Wet hands turn this ring to take the lifting cord off a pool cleaner.

Heights are from the ring's lower face, which rests on the connector's bottom half:
- The bottom half has a spigot, 24 mm across and 6 mm high. Two opposite claws on it are 12 mm wide and reach 26.6 mm across. Their undersides are 2.6 mm up in the middle, with a 3° slope along the turn.
- Two opposite pips on the spigot stand 0.5 mm proud, up to 2.2 mm high. Each is 33° round from the middle of a claw, on the side where the claw's underside is higher.
- A quarter turn must lock or free the connector, and the lock must be felt.
- On top, the ring is joined for good to a shell that is 30.5 mm across, with a tongue of 26 to 28 mm diameter, 1.2 mm deep.
- Load: 160 N, pulling the ring upward.
- Pool water, sun; 30,000 a year.

Two claws inside the ring, each 10 mm wide, turn in under those of the spigot. They reach inward to 24.4 mm, so each pair overlaps by 1.1 mm. At 160 N the contact sees 160 / 21 mm² = 7.6 MPa, which polypropylene bears for the short time of a lift.

The claws' tops carry the same 3° slope, so the turn wedges the halves together and takes up play. Each pip rubs 0.3 mm into a claw's inner edge on the way, which is meant to give the click.

The ring's claws are 2 mm narrower than the spigot's, all of it taken off the end next to the pip. On the 3° slope, 0.1 mm of extra height in the claws stops the turn 1.9 mm or some 10° early. Locked claws of the full 12 mm would clear the pips by only 0.6°, so a pair moulded slightly too tall would jam on the pips. The narrower claws clear them by some 11°, which allows for 0.1 mm of extra height. With a pair of the right height, the click thus comes some 11° before the ring is tight. By then the claws already lie under the spigot's, and the rest of the turn takes up the play.

The ring is 9 mm high. That covers the 6 mm spigot and still leaves room for the rebate, 1.3 mm deep, in which the shell's tongue sits with 0.1 mm of play and centres the shell. The weld runs round the flat top outside the rebate. The bore is 27 mm and the wall about 2 mm, but only 1.2 mm beside the rebate. That leaves some 107 mm² to weld, which 160 N loads with 1.5 MPa.

Thirty ribs bring the outside to some 33 mm and give wet fingers a grip. They run straight up, so an injection mould without slides can form them.

CAD program (build123d, mm):

```python
"""Connector ring."""

from math import atan2, cos, radians, tan
from build123d import *

DRAFT = 1.5
RIB_DRAFT = 0.6
WELD_LIP_W = 1
WELD_LIP_H = 1.2
CONNECTOR_D = 31
KNURL_H = 9
KNURL_RIBS = 30
RING_BORE = 27
SPIGOT_D = 24
CLAW_W = 12
CLAW_Z = 2.6
CLAW_RAMP = 3
CLAW_PLAY = 0.2
CLAW_CUT = 2  # off the end next to the pip, so that claws moulded too tall still pass it


def outline(points, inset=0.0, radius=0.0):
    """A closed outline through (x, y) or (x, y, corner radius), moved inward by inset."""
    area = sum(a[0] * b[1] - a[1] * b[0] for a, b in zip(points, points[1:] + points[:1]))
    points = points if area > 0 else points[::-1]
    corners = []
    for before, here, after in zip(points[-1:] + points[:-1], points, points[1:] + points[:1]):
        p = Vector(*here[:2])
        a, b = (p - Vector(*before[:2])).normalized(), (Vector(*after[:2]) - p).normalized()
        turn, halving = atan2(a.cross(b).Z, a.dot(b)), Vector(-a.Y - b.Y, a.X + b.X).normalized()
        p, r, hand = p + halving * (inset / cos(turn / 2)), here[2] if len(here) > 2 else radius, 1 if turn > 0 else -1
        r = r and max(r - hand * inset, 0.3)
        run = r * tan(abs(turn) / 2)
        corners.append((p - a * run, p + halving * hand * r * (1 / cos(turn / 2) - 1), p + b * run) if r else (p,))
    edges = []
    for here, after in zip(corners, corners[1:] + corners[:1]):
        edges += [Edge.make_three_point_arc(*here)] if len(here) > 1 else []
        edges.append(Edge.make_line(here[-1], after[0]))
    return Wire(edges)


def stepped(points, levels, radius=0.0, plane=Plane.XY):
    """A loft of one outline through (height, inset) levels."""
    return Solid.make_loft([plane * (Pos(0, 0, z) * outline(points, inset, radius)) for z, inset in levels], ruled=True)


def drafted(points, z0, z1, inset=0.0, draft=DRAFT, radius=0.0, plane=Plane.XY):
    """An extrusion that narrows from z0 toward z1."""
    return stepped(points, [(z0, inset), (z1, inset + abs(z1 - z0) * tan(radians(draft)))], radius, plane)


def prism(points, z0, z1, inset=0.0, radius=0.0, plane=Plane.XY):
    return Solid.extrude(plane * (Pos(0, 0, z0) * Face(outline(points, inset, radius))), plane.z_dir * (z1 - z0))


def turned(points, axis=Axis.Z):
    """A revolve of an (r, z) outline."""
    return Solid.revolve(Plane.XZ * Face(outline(points)), 360, axis)


def peg(x, y, d, z0, z1, draft=RIB_DRAFT, plane=Plane.XY):
    """A round boss or hole, d across at z0, that narrows toward z1."""
    at = Plane(plane.from_local_coords((x, y, z0)), x_dir=plane.x_dir, z_dir=plane.z_dir * (1 if z1 > z0 else -1))
    length = abs(z1 - z0)
    return Solid.make_cone(d / 2, d / 2 - length * tan(radians(draft)), length, at) if draft else Solid.make_cylinder(d / 2, length, at)


def bore(x, y, d, z0, z1, plane=Plane.XY):
    return peg(x, y, d, z0, z1, 0, plane)


def weld_rebate(r):
    return turned([(r - 1, 0), (r + WELD_LIP_W + 0.1, 0), (r + WELD_LIP_W, WELD_LIP_H + 0.1), (r - 1, WELD_LIP_H + 0.1)])


def beyond(point, normal, inset=0.0):
    """All that lies outside a plane, which is moved inward by inset."""
    return prism(rect(-900, 900, -900, 900), -inset, 900, plane=Plane(point, z_dir=normal))


def rect(x0, x1, y0, y1):
    return [(x0, y0), (x1, y0), (x1, y1), (x0, y1)]


def centred(length, width, x=0, y=0):
    return rect(x - length / 2, x + length / 2, y - width / 2, y + width / 2)


CUT = Mode.SUBTRACT


def connector_seam(feature):
    return Location((0, 0, KNURL_H), (180, 0, 0)) * feature(RING_BORE / 2 - 0.5)


def over_claw():
    return beyond((0, 0, CLAW_Z), (tan(radians(CLAW_RAMP)), 0, 1))


r = CONNECTOR_D / 2
with BuildPart() as ring:
    add(peg(0, 0, CONNECTOR_D, 0, KNURL_H, DRAFT))
    with PolarLocations(r - 0.2, KNURL_RIBS):
        add(drafted(centred(2.6, 1.8), 0, KNURL_H, draft=RIB_DRAFT, radius=0.7))
    add([peg(0, 0, RING_BORE, 0, KNURL_H, -RIB_DRAFT), connector_seam(weld_rebate)], mode=CUT)
    claw = (bore(0, 0, RING_BORE + 1, 0, KNURL_H) & drafted(rect(CLAW_CUT - CLAW_W / 2, CLAW_W / 2, 0, r), 0, KNURL_H)) - over_claw() - peg(0, 0, SPIGOT_D + 2 * CLAW_PLAY, 0, KNURL_H, -RIB_DRAFT)
    add([Rot(0, 0, turn) * claw for turn in (0, 180)])

result = ring.part
```
